The tray holds 48 steel blanks of 1.7 kg for a robot to pick, each standing on a 62 mm foot with a 48 mm spigot, 20 mm long, below it, at a pitch of 161 mm in eight columns and 188 mm in six rows. Its top lies 113 mm above the floor; underneath, two 20 mm cross tubes at 188 mm from the middle and three 90 mm skids at 0 and ±322 mm are welded on, truck forks come in below 90 mm, and at each side floor guides 1,298 mm apart carry it at a height of 4.8 mm. Two 20 mm pins, at 609 and 376 mm from the centre on opposite corners, locate it; end stops that reach 155 mm above the floor, 3 mm beyond its far end, only halt it on the way in; 300 a year.

The robot finds each blank by position alone, so nests and pin holes should come from one operation. Laser cutting does that: 48 holes of 49 mm and two of 21 mm in one sheet of 3.04 mm S235, which is then bent to a tray, welded and powder coated. A blank can stand 0.5 mm off in its nest, and the pallet 0.5 mm off on its pins.

The deck is 1,290 mm wide, 4 mm clear of the guides at each side. Skirts 108 mm high are bent down along both sides, stiffen the deck and rest on the guides.

The end flanges are only 23 mm high, so the forks pass below them. They sit 2 mm behind the ends of the skirts. The skirts then meet the end stops first, whether the truck holds the pallet high or low.

Cross tubes and skids run between the rows and columns of nests, so no spigot lands on a tube.

The model, in CadQuery:

```python
"""Pallet."""

import cadquery as cq

BRACKET_SHEET = 3.04
GUIDE_SHEET = 4.76
FRAME = 20
GUIDE_X = (318, 1626)
END_SET_BACK = 2  # the pallet's end flanges stay behind its skirts, which meet the end stops at any lift of the truck up to 145
PALLET_W = 1290
PALLET_L = 1180
SKID_H = 90
PALLET_Z, PALLET_PIN_D, PALLET_PIN_AT = SKID_H + FRAME + BRACKET_SHEET, 20, (45, 376)  # the pin on its guide
COLUMNS, ROWS, COLUMN_PITCH, ROW_PITCH = 8, 6, 161, 188
WORK_SPIGOT = 48


def bent(plane, edge, height, length, thickness):
    """A leg of bent sheet, with its outer face at `edge` along the plane's x."""
    bend = 2 * thickness
    return (
        cq.Workplane(plane)
        .moveTo(edge - bend - 1, 0)
        .lineTo(edge - bend, 0)
        .tangentArcPoint((edge, bend), relative=False)
        .lineTo(edge, height)
        .lineTo(edge - thickness, height)
        .lineTo(edge - thickness, bend)
        .tangentArcPoint((edge - bend, thickness), relative=False)
        .lineTo(edge - bend - 1, thickness)
        .close()
        .extrude(length / 2, both=True)
    )


def make_pallet():
    """Built with its deck down."""
    x, y, height = PALLET_W / 2, PALLET_L / 2, PALLET_Z - GUIDE_SHEET
    bend = 2 * BRACKET_SHEET
    skirt = bent("XZ", x, height, 2 * y, BRACKET_SHEET)
    flange = bent("YZ", y - END_SET_BACK, PALLET_Z - SKID_H, 2 * (x - 12), BRACKET_SHEET)
    pin = ((GUIDE_X[1] - GUIDE_X[0]) / 2 - PALLET_PIN_AT[0], PALLET_PIN_AT[1])
    return (
        cq.Workplane("XY")
        .box(2 * (x - bend), 2 * (y - END_SET_BACK - bend), BRACKET_SHEET, centered=(True, True, False))
        .union(skirt)
        .union(skirt.mirror("YZ"))
        .union(flange)
        .union(flange.mirror("XZ"))
        # nests
        .cut(
            cq.Workplane("XY")
            .rarray(COLUMN_PITCH, ROW_PITCH, COLUMNS, ROWS)
            .circle((WORK_SPIGOT + 1) / 2)
            .extrude(BRACKET_SHEET)
        )
        # pins
        .cut(
            cq.Workplane("XY")
            .pushPoints([pin, (-pin[0], -pin[1])])
            .circle((PALLET_PIN_D + 1) / 2)
            .extrude(BRACKET_SHEET)
        )
    )


result = make_pallet()
```
